A chromatography column swings on a shaft that passes front to back through a hollow 316L post, and the two plastic bushes of that shaft need a rigid housing. The post is 80 mm deep with 3 mm walls and a 33 mm hole through both; each bush has a body 28.1 mm across and 20 mm long, pressed in from its end, and a flange 33 mm across and 2 mm thick, and the front flange must end 6 mm ahead of the post's front face, where the shaft's shoulder turns against it. The full column weighs 383 N and loads the front bush with 69 N m, a lock pin's guide on the post has to run parallel to the bushes 64 mm above them, and 100 are needed a year, for rooms where salt buffers are spilt.

Both bushes must line up with each other and with the lock pin's guide, and welding would spoil that. So this is a turned 316L tube, welded into the post and only then bored to 28 mm, in one set-up with the guide. The bore is 0.1 mm smaller than the bushes, which grips them.

It is 85 mm long and stands 4 mm out of the post in front and 1 mm behind. The bush flanges then bear on its ends and not on the welds, and the front one reaches the shaft's shoulder.

With a bush at each end, their middles are 65 mm apart. The 69 N m becomes 69/0.065 = 1.06 kN on the rear bush and, with the weight, 1.44 kN on the front one. Both push close to a post wall, so a wall of 2.45 mm is enough for the sleeve. Chamfers of 0.5 mm lead the bushes in.

The model, in build123d:

```python
"""Pivot sleeve, with its bore as finished after welding; z runs forward from its rear end."""

from build123d import *

SLEEVE_D = 33
SLEEVE_BORE = 28
SLEEVE_L = 85
WELD_PLAY = 0.1
EDGE = 0.5
CUT = Mode.SUBTRACT


class Round(BasePartObject):
    """A cylinder or ring of diameter d on the z axis, from z0 up to z1."""

    def __init__(self, d, z0, z1, bore=0, mode=Mode.ADD):
        with BuildPart() as p:
            with BuildSketch(Plane.XY.offset(z0)):
                Circle(d / 2)
                if bore:
                    Circle(bore / 2, mode=CUT)
            extrude(amount=z1 - z0)
        super().__init__(p.part, mode=mode)


def rims(p, d, *heights):
    """The round edges of diameter d at these heights."""
    return [e for e in p.edges().filter_by(GeomType.CIRCLE) if abs(2 * e.radius - d) < 0.001 and any(abs(e.arc_center.Z - z) < 0.001 for z in heights)]


with BuildPart() as p:
    Round(SLEEVE_D - WELD_PLAY, 0, SLEEVE_L, SLEEVE_BORE)
    chamfer(rims(p, SLEEVE_BORE, 0, SLEEVE_L), EDGE)

result = p.part
```
